- The visible roof of a small folding quadcopter. It also closes the four arm hinges and holds the arms open or folded.
- Datum: ground z = 0, centreline x = 0, nose toward −y; mm.
- Hinge axes at (±24, −33.5) and (±24, 35.5). The arm rings, 11.6 across, end at z 42.5 in front and 23.0 behind. Screws of 1.7 mm come up through the hinge posts.
- Arms swing 119° (front) and 117° (rear). Each ring has two teeth, about 6.6 in radius, for a detent that acts 98° from the open arm's length. At either end of the swing one tooth stands 9.5° from the detent and still presses on it. Wanted: 40 mN m at both ends.
- Lower body's rim: z 36 ahead of y 21, z 23.3 behind it.
- Power button, 8 across, at (0, 9), top at z 54.9.
- Sensor turret sits at y −25.5, z 55.3; its lead passes through the roof. Two 1.4 mm screws from below and two 1.5 mm pins hold it, each 5.8 to the side and 5.8 along from its centre.
- Two 1.4 mm screws come up through the lower body at (±23.3, −56), where its bosses end at z 37.6. A bezel with the headlights covers the nose. The battery, 28 wide with its top at z 26.9, slides out at the tail.
- Thrust tilts each ring with a 64 N mm moment, and a hard landing with up to 450 N mm.
- 100,000 a year, glossy, cheap.

The gloss comes straight from a polished mould, so this is an ABS moulding with 1.2 mm walls, drawn upward. The arm notches in its rim lean 3°, where cavity and core meet.

Over each hinge hangs a 4 mm boss for the screw, with five ribs out to 11.2 mm diameter; at the front hinges the rib along the open arm stops in the roof's side, 4.5 mm from the axis. They end 0.03 mm above the ring and hold the arm level. A hard landing presses on the shortest rib with about 450 / 10 = 45 N. That rib meets the ring over about 2.1 x 0.6 mm, so it bears 36 MPa; ABS yields at about 40 MPa and PC at 60.

The detent is a finger moulded in one with the roof, so it adds no piece. It is 6 mm wide, and thickens from 0.9 mm at the tip to 2.1 mm at the root. Its rounded nose stands at 5.87 mm radius, so a tooth bends it about 0.7 mm. The bent finger leans, so it rests on the tooth's top edge, 9.6 mm below the roof. The strain is roughly 1.5 × 2.1 × 0.7 / 9.6² = 2.4%, a little less with the taper. ABS bears about 1.8% once and 1.1% at every fold, so the finger as drawn is overstrained. At both ends of the swing it also stays bent by about 0.3 mm, under which ABS slackens. Before it is made, the material must change to PC, which bears about 4% once and 2.4% at every fold, with the screw holes opened from 1.35 to 1.45 mm and from 1.1 to 1.2 mm. PC cracks from sharp corners, and the finger's root is drawn sharp on the side toward the hinge, which each tooth stretches; that corner must be rounded to 0.5 mm. PC slackens too, though less: the 0.3 mm bend holds it at about 2.4 × 0.3 / 0.7 = 1.0%. Its life and the holding torque, also after months at rest, are still to be tested.

A collar guides the button, and a 10.4 x 4.6 mm slot passes the turret's lead.

What stands on a 1.2 mm wall should be no thicker than about 0.8 mm, or it draws a sink mark, which spoils the gloss. So the ribs are 0.6 mm thick at their ends, which makes them 0.8 mm at the roof; with 1.2 mm ends they would be 1.4 mm there. The fingers need their 2.1 mm at the roof, the hinge bosses their 4 mm and the nose bosses their 3.6 mm. Over each of these the roof's face has a recess of the same outline, 0.2 mm deep, to hide the mark. Over the rear fingers it runs on up the roof's side, as a corner of the finger does inside. The roof bends with the finger at its root, where the recess leaves 1.0 mm of wall; a recess of 0.3 mm would leave 0.9 mm. That bend stretches the roof's outer face on the finger's side away from the hinge, just where the bottom edge of the recess is drawn sharp; in PC that edge must be rounded too, to 0.2 mm. The model below still has the smaller screw holes, the sharp finger roots and the sharp recess edges.

The part in build123d (millimetres):

```python
"""Upper shell."""

import functools
import math
from build123d import *

WALL = 1.2
DRAFT = 1.0
RIB_DRAFT = 0.6
SMALL_PILOT = 1.1
SMALL_CLEAR = 1.6
SMALL_BOSS = 3.4
LARGE_PILOT = 1.35
LARGE_BOSS = 4.0
PILOT_DEPTH = 4.7
LEAD_IN = 0.3
SPIGOT_D = 3.0
SPIGOT_H = 0.8
DOWEL_D = 1.5
SEAT_PLAY = 0.15
RELIEF = 0.2  # depth of the recesses that hide sink marks
CORNER_R, ROOT_R, SMALL_ROOT_R = 0.6, 0.4, 0.2  # inside corners: between walls, and at the roots of large and small ribs
SHUT_OFF = 3.0  # lean of the steps and notches in a rim, where the cavity shuts on the core
BELLY_Z = 12.5
HIP_Z = 23.3
SEAM_Z = 36.0
NOSE_Y, FRONT_Y, STEP_Y, TAIL_Y, FLANK_X = -60.0, -44.0, 21.5, 58.0, 20.6
HIP = [(17, 21.8, 0), (32.4, 32, 2.5), (23.5, TAIL_Y, 7)]
SHOULDER = [(26.3, NOSE_Y, 2), (28.6, -48, 20), (28.6, -20, 8), (16.6, -0.5, 0)]
CANOPY = [*SHOULDER[:3], (FLANK_X, -7, 3), (FLANK_X, 31, 30), (16.4, TAIL_Y - WALL, 4)]
ROOF_BASE = 33.0
ROOF = [(-63, 27.4, 49.8, 4), (-49, 29.6, 52.8, 4), (-35, 29.8, 54.6, 4), (-21, 29.6, 55.1, 4), (-7, 25.6, 55, 3.8),
        (7, 22.4, 54.4, 3.5), (21, 21.9, 53.2, 3.3), (35, 21.4, 51.4, 3.2), (49, 19.4, 48.8, 3.2), (63, 17.4, 45, 3.2)]  # y, half width, crown, fullness
HIP_TOP, HIP_FALL_X, HIP_FALL_Y = 33.8, 0.27, 0.09  # height at the hip's root, and its fall outward and rearward
NOSE_SCREW, NOSE_BOSS_Z = (23.3, -56), 37.6
DECK_Z = 27.2
MOUTH_LEAN = 7.0  # the upper half of the battery's opening widens to meet the lower half
BUTTON_Y = 9.0
BUTTON_D = 8.0
COLLAR_Z = 50.6
HINGE_X, FRONT_HINGE_Y, REAR_HINGE_Y = 24.0, -33.5, 35.5
FRONT_Z, REAR_Z, FRONT_SWEEP, REAR_SWEEP = 32.5, 13.0, 29.0, 27.0
NECK_TOP = 10.0
BEAM = [(1.6, -3.9, 0), (17.5, 2.2, 8), (73, 2.7, 0), (73, 11.3, 0), (13.2, 11.8, 12), (-1.8, 3.8, 0)]
THRUST_D, END_PLAY, THRUST_RIBS = 11.2, 0.03, (0, 60, 150, 210, 290)  # the knuckle runs between the tub's pad and the shell's ribs, which hold the arm level
FINGER_ANGLE, FINGER_R, FINGER_W, FINGER_Z, FINGER_ROOT = 98.0, (6.9, 7.8), 6.0, 5.6, 18.7  # detent finger, which thickens toward its root
NOSE_R = 5.87
CREST = 0.8
TURRET_Y = -25.5
TURRET_Z = 55.3
TURRET_SCREWS, TURRET_SEAT_Z, TURRET_SLOT = [(5.8, 5.8), (-5.8, -5.8)], 53.1, (10.4, 4.6)
TURRET_DOWELS = [(5.8, -5.8), (-5.8, 5.8)]
PACK_X = 14.0
PACK_PLAY = 0.25
SLOPE, LEAN = math.tan(math.radians(DRAFT)), math.tan(math.radians(SHUT_OFF))
FRONT_ARM = Location((-HINGE_X, FRONT_HINGE_Y, FRONT_Z), (0, 0, 180 + FRONT_SWEEP))  # the right front and the left rear arm have the same hand
REAR_ARM = Location((HINGE_X, REAR_HINGE_Y, REAR_Z), (0, 0, REAR_SWEEP))
DOWN = [0, 0, -1]
CUT = Mode.SUBTRACT


def whole(half):
    """An outline from its left half."""
    return [*half, *((-x, y, r) for x, y, r in reversed(half))]


def oblong(x0, x1, y0, y1, r=0.0):
    return [(x0, y0, r), (x1, y0, r), (x1, y1, r), (x0, y1, r)]


def outline(corners, inset=0.0, wall=0.0):
    """The wire through corners (x, y, radius), counter-clockwise, moved inward by inset; inside a wall its corners keep half that wall's radius."""
    points, turns = [Vector(x, y) for x, y, _ in corners], []
    for k, (point, (*_, r)) in enumerate(zip(points, corners)):
        a, b = (point - points[k - 1]).normalized(), (points[(k + 1) % len(points)] - point).normalized()
        bend = math.atan2(a.cross(b).Z, a.dot(b))
        corner = point + Vector(-a.Y - b.Y, a.X + b.X) * (inset / (1 + a.dot(b)))
        radius = r and max(r - inset * math.copysign(1, bend), 0.2 + wall / 2)
        run = radius * math.tan(abs(bend) / 2)
        turns.append((corner - a * run, corner + (b - a).normalized() * (radius / math.cos(bend / 2) - radius), corner + b * run))
    edges = []
    for k, (start, middle, end) in enumerate(turns):
        edges.append(Edge.make_line(turns[k - 1][2], start))
        if corners[k][2]:
            edges.append(Edge.make_three_point_arc(start, middle, end))
    return Wire(edges)


def blend(*sections, on=Plane.XY, smooth=False, wall=0.0):
    """A loft through sections (corners, height, inset) above a plane."""
    return Solid.make_loft([outline(corners, inset, wall).moved(on.location * Pos(0, 0, z)) for corners, z, inset in sections], ruled=not smooth)


def stack(corners, *levels, on=Plane.XY, wall=0.0):
    """One outline lofted through levels (height, inset)."""
    return blend(*((corners, z, inset) for z, inset in levels), on=on, wall=wall)


def prism(corners, z0, z1, draft=DRAFT, inset=0.0, on=Plane.XY):
    """An outline at z0, extruded to z1; it narrows by the draft, or widens if that is negative."""
    return stack(corners, (z0, inset), (z1, inset + abs(z1 - z0) * math.tan(math.radians(draft))), on=on)


def rib(x0, x1, y0, y1, tip, root, on=Plane.XY):
    """A rib that has these sizes at its tip."""
    return prism(oblong(x0, x1, y0, y1), tip, root, -RIB_DRAFT, on=on)


def brick(x0, x1, y0, y1, z0, z1):
    return Solid.make_box(x1 - x0, y1 - y0, z1 - z0, Plane((x0, y0, z0)))


def peg(x, y, z0, z1, d, draft=RIB_DRAFT, on=Plane.XY):
    """A pin or cored hole of diameter d at z0 that narrows toward z1."""
    foot, length = Plane((x, y, z0), z_dir=(0, 0, z1 - z0)), abs(z1 - z0)
    pin = Solid.make_cone(d / 2, d / 2 - length * math.tan(math.radians(draft)), length, foot) if draft else Solid.make_cylinder(d / 2, length, foot)
    return pin.moved(on.location)


def boss(x, y, tip, root, d, on=Plane.XY):
    """A boss of diameter d at its tip."""
    return peg(x, y, tip, root, d, -RIB_DRAFT, on)


def pilot(x, y, mouth, way, depth=PILOT_DEPTH, d=SMALL_PILOT, on=Plane.XY):
    """The hole for a self-tapping screw."""
    return peg(x, y, mouth, mouth + way * depth, d, 0, on)


def spigot_seat(x, y, mouth, way, d=SPIGOT_D, height=SPIGOT_H, on=Plane.XY):
    """The hole for a locating pin, with play; here it goes right through the roof."""
    return peg(x, y, mouth, mouth + way * height, d + SEAT_PLAY, 0, on)


def twins(*solids):
    """Left-hand features with their right-hand copies."""
    return [*solids, *(s.mirror(Plane.YZ) for s in solids)]


def oval(half_w, half_h, fullness, turn):
    """A point of a superellipse."""
    c, s = math.cos(turn), math.sin(turn)
    return half_w * math.copysign(abs(c) ** (2 / fullness), c), half_h * math.copysign(abs(s) ** (2 / fullness), s)


def one(shape):
    return max(shape.solids(), key=lambda s: s.volume)


def creases(solid, side):
    """The edges at which a solid's faces meet in a ridge (1) or in a hollow (-1)."""
    normals, found = {}, ShapeList()
    for face in solid.faces():
        for edge in face.edges():
            normal = face.normal_at(edge @ 0.5)
            if edge in normals and side * (edge % 0.5).cross(normal).dot(normals[edge]) > 0.3:
                found.append(edge)
            normals[edge] = normal
    return found


def eased(room, mouth, radius=CORNER_R):
    """A room with its corners rounded, but for those round its mouth, which faces that way."""
    rim = room.faces().sort_by(Axis((0, 0, 0), mouth))[-1].edges()
    return room.fillet(radius, [edge for edge in creases(room, 1) if edge not in rim])


def hollows(piece, half_width, y0, y1, z0, z1):
    """The inside corners of a piece whose middles lie in this box."""
    within = lambda p: abs(p.X) < half_width and y0 < p.Y < y1 and z0 < p.Z < z1
    return creases(piece, -1).filter_by(lambda edge: within(edge @ 0.5))


AFT = Plane((0, 0, 0), x_dir=(1, 0, 0), z_dir=(0, -1, 0))  # sketches in x and z; heights on it are -y


def hip_cap(wall=0.0, bottom=HIP_Z):
    """The upper half of the tail, under a roof that falls outward and rearward."""
    gable = lambda y: whole([(34, 20, 0), (34, HIP_TOP - wall - HIP_FALL_X * 13 - HIP_FALL_Y * (y - 25), 0), (12, HIP_TOP - wall + HIP_FALL_X * 9 - HIP_FALL_Y * (y - 25), 0)])
    return one(prism(whole(HIP), bottom, 40, inset=wall) & blend((gable(20), -20, 0), (gable(60), -60, 0), on=AFT))


def roof(wall=0.0):
    """The crown of the upper shell, lofted from nose to tail."""
    sections = []
    for y, half, crown, fullness in ROOF:
        arch = [oval(half - wall, crown - wall - ROOF_BASE, fullness, math.radians(t)) for t in (2, 7, 17, 32, 50, 68, 82)]
        left = [Vector(half - wall, y, ROOF_BASE), *(Vector(x, y, ROOF_BASE + z) for x, z in arch)]
        points = [*left, *(Vector(-p.X, y, p.Z) for p in reversed(left))]
        feet = [points[-1], Vector(wall - half, y, 20), Vector(half - wall, y, 20), points[0]]
        steps = [0, 1.0, 1.9, 2.8, 3.7, 4.7, 5.9, 7.3]
        curve = Edge.make_spline(points, parameters=[*steps, *(17.6 - s for s in reversed(steps))])
        sections.append(Wire([curve, *(Edge.make_line(a, b) for a, b in zip(feet, feet[1:]))]))
    return Solid.make_loft(sections)


@functools.cache
def canopy(wall=0.0, bottom=HIP_Z):
    """The upper shell: drafted sides that meet the crown in a crease."""
    return one(prism(whole(CANOPY), bottom, 60, RIB_DRAFT, wall - (SEAM_Z - bottom) * math.tan(math.radians(RIB_DRAFT))) & roof(wall))


def seam_step(side):
    """The seam steps down to the hips: what lies above its low part (1), or below its high part (-1)."""
    top = STEP_Y + 0.1 - (SEAM_Z - HIP_Z) * LEAN
    return prism(oblong(-70, 70, STEP_Y, 100), HIP_Z, 80, -SHUT_OFF) if side > 0 else prism(oblong(-70, 70, -100, top), SEAM_Z, -10, -SHUT_OFF)


def arm_slot(sweep, z0, z1, draft, bears):
    """The slot in which an arm swings: its ends lie along the open and the folded neck, and stop it at the height where it bears."""
    inner, outer = [Vector(x, y).rotate(Axis.Z, -90 - sweep) for x, y, _ in BEAM[:2]], [Vector(x, y) for x, y, _ in BEAM[:-3:-1]]
    fan = [outer[0], inner[0], inner[0] + (inner[1] - inner[0]) * 1.5, Vector(20, -25), outer[0] + (outer[1] - outer[0]) * 1.3]
    return prism([(p.X, p.Y, 0) for p in fan], z0, z1, draft, bears * SLOPE - (bears - z0) * LEAN - 0.03)


def front_slots():
    return twins(arm_slot(FRONT_SWEEP, SEAM_Z - FRONT_Z - 0.5, NECK_TOP + 0.6, SHUT_OFF, NECK_TOP).moved(FRONT_ARM))


def tunnel_mouth(side):
    """The upper (1) or lower (-1) half of the tail's opening for the battery."""
    end, lean = (DECK_Z, MOUTH_LEAN) if side > 0 else (BELLY_Z + WALL, SHUT_OFF)
    return prism(oblong(-PACK_X - PACK_PLAY, PACK_X + PACK_PLAY, TAIL_Y - 5, TAIL_Y + 2), end, HIP_Z - side, -lean)


def nose_window():
    """The upper shell is open behind the bezel."""
    return prism(oblong(-22.1, 22.1, NOSE_Y - 2, NOSE_Y + 3), SEAM_Z - 1, 47.4, SHUT_OFF)


def hinges():
    """Left hinges: x, y and the height of the arm's underside."""
    return [(HINGE_X, FRONT_HINGE_Y, FRONT_Z), (HINGE_X, REAR_HINGE_Y, REAR_Z)]


def vee(crest, depth):
    """A square corner, rounded to its crest, whose base lies depth further out."""
    tip = crest - math.copysign(CREST * (math.sqrt(2) - 1), depth)
    return [(tip, 0, CREST), (tip + depth, -depth, 0), (tip + depth, depth, 0)]


def finger(place, root):
    """The detent finger beside a knuckle; the arm's teeth bend it outward, and its nose has a lead-in."""
    section = lambda face: oblong(face, FINGER_R[1], -FINGER_W / 2, FINGER_W / 2)
    spread = lambda z: (FINGER_Z - z) * math.tan(math.radians(RIB_DRAFT))
    plate = blend((section(FINGER_R[0]), FINGER_Z, 0), (section(FINGER_R[0] - 0.15), NECK_TOP, spread(NECK_TOP)), *((section(NOSE_R + 0.05), z, spread(z)) for z in (FINGER_ROOT, root)))
    nose = blend((vee(NOSE_R + 0.5, 1.5), FINGER_Z, 0), (vee(NOSE_R, 1.6), FINGER_Z + 0.6, 0), (vee(NOSE_R - 0.2, 1.8), root, 0))
    return one(plate + nose).moved(place * Rot(0, 0, FINGER_ANGLE))


def thrust_ribs(place):
    """The shell's boss for a hinge screw, with the ribs that bear on the knuckle; they are thin, so that they don't mark the roof."""
    tip, root = NECK_TOP + END_PLAY, NECK_TOP + 25
    ribs = [rib(0, THRUST_D / 2, -0.3, 0.3, tip, root).rotate(Axis.Z, a) for a in THRUST_RIBS]
    return one(boss(0, 0, tip, root, LARGE_BOSS) + ribs).moved(place)


with BuildPart() as shell:
    add([canopy(), hip_cap()])
    fillet(creases(shell.part, -1), CORNER_R)
    add(peg(0, TURRET_Y, ROOF[3][2] - 1, TURRET_Z, 20, 20))  # the turret's seat
    add([eased(canopy(WALL, HIP_Z - 1), DOWN), eased(hip_cap(WALL, HIP_Z - 1), DOWN)], mode=CUT)
    add([seam_step(-1), *front_slots(), nose_window(), tunnel_mouth(1)], mode=CUT)
    # inside: hinge bosses with their thrust ribs, detent fingers, nose bosses, the button's collar
    skin = one(canopy(WALL / 2) + hip_cap(WALL / 2) + brick(-30, 30, 29, 50, 15, HIP_Z + 0.5))
    add(twins(*(one(feature & skin) for feature in (thrust_ribs(FRONT_ARM).mirror(Plane.YZ), thrust_ribs(REAR_ARM)))))
    front = hollows(shell.part, HINGE_X + THRUST_D, FRONT_HINGE_Y - 7, FRONT_HINGE_Y + 6, FRONT_Z + NECK_TOP + 1, ROOF[2][2]).filter_by(lambda edge: abs((edge @ 0.5).X) > HINGE_X - 7)
    rear = hollows(shell.part, HINGE_X + 1.5, REAR_HINGE_Y - 7, REAR_HINGE_Y + 7, HIP_TOP - 5, HIP_TOP - 1).filter_by(lambda edge: abs((edge @ 0.5).X) > HINGE_X - 3.5)
    fillet([*front, *rear], SMALL_ROOT_R)
    add(twins(*(one(feature & skin) for feature in (boss(*NOSE_SCREW, NOSE_BOSS_Z, 60, SMALL_BOSS), finger(FRONT_ARM, 25).mirror(Plane.YZ), finger(REAR_ARM, 45)))))
    fillet([*hollows(shell.part, HINGE_X - 3.5, FRONT_Y, FRONT_HINGE_Y - 5.5, COLLAR_Z, ROOF[2][2]),
            *hollows(shell.part, HINGE_X - 3.5, REAR_HINGE_Y + 6, TAIL_Y - 10, HIP_TOP - 5, HIP_TOP - 1)], ROOT_R)  # behind the fingers
    add([one(feature & skin) for feature in (boss(0, BUTTON_Y, COLLAR_Z, 60, BUTTON_D + 2.5), *(boss(x, TURRET_Y + y, TURRET_SEAT_Z, 60, LARGE_BOSS) for x, y in TURRET_SCREWS))])
    add([*twins(pilot(*NOSE_SCREW, NOSE_BOSS_Z, 1), *(pilot(x, y, z + NECK_TOP + END_PLAY, 1, 7, LARGE_PILOT) for x, y, z in hinges())),
         boss(0, BUTTON_Y, COLLAR_Z - 1, 60, BUTTON_D + 0.25), peg(0, BUTTON_Y, COLLAR_Z, COLLAR_Z + 1, BUTTON_D + 0.25 + 2 * LEAD_IN, 45),
         *(peg(x, TURRET_Y + y, TURRET_SEAT_Z - 1, 60, SMALL_CLEAR, 0) for x, y in TURRET_SCREWS), *(spigot_seat(x, TURRET_Y + y, TURRET_Z, -1, DOWEL_D, 3) for x, y in TURRET_DOWELS),
         prism(oblong(-TURRET_SLOT[0] / 2, TURRET_SLOT[0] / 2, TURRET_Y - TURRET_SLOT[1] / 2, TURRET_Y + TURRET_SLOT[1] / 2, 0.6), 52, 60, 0)], mode=CUT)
    # recesses in the outer face, over the bosses and the fingers, which hide their sink marks
    face = one(canopy(RELIEF) + hip_cap(RELIEF))
    above = lambda place: [boss(0, 0, NECK_TOP + 1, 45, LARGE_BOSS).moved(place),
                           rib(NOSE_R, FINGER_R[1], -FINGER_W / 2, FINGER_W / 2, NECK_TOP + 1, 45).moved(place * Rot(0, 0, FINGER_ANGLE))]
    columns = [boss(*NOSE_SCREW, NOSE_BOSS_Z, 60, SMALL_BOSS), *(column.mirror(Plane.YZ) for column in above(FRONT_ARM)), *above(REAR_ARM)]
    add(twins(*(one(column - face) for column in columns)), mode=CUT)

result = shell.part
```
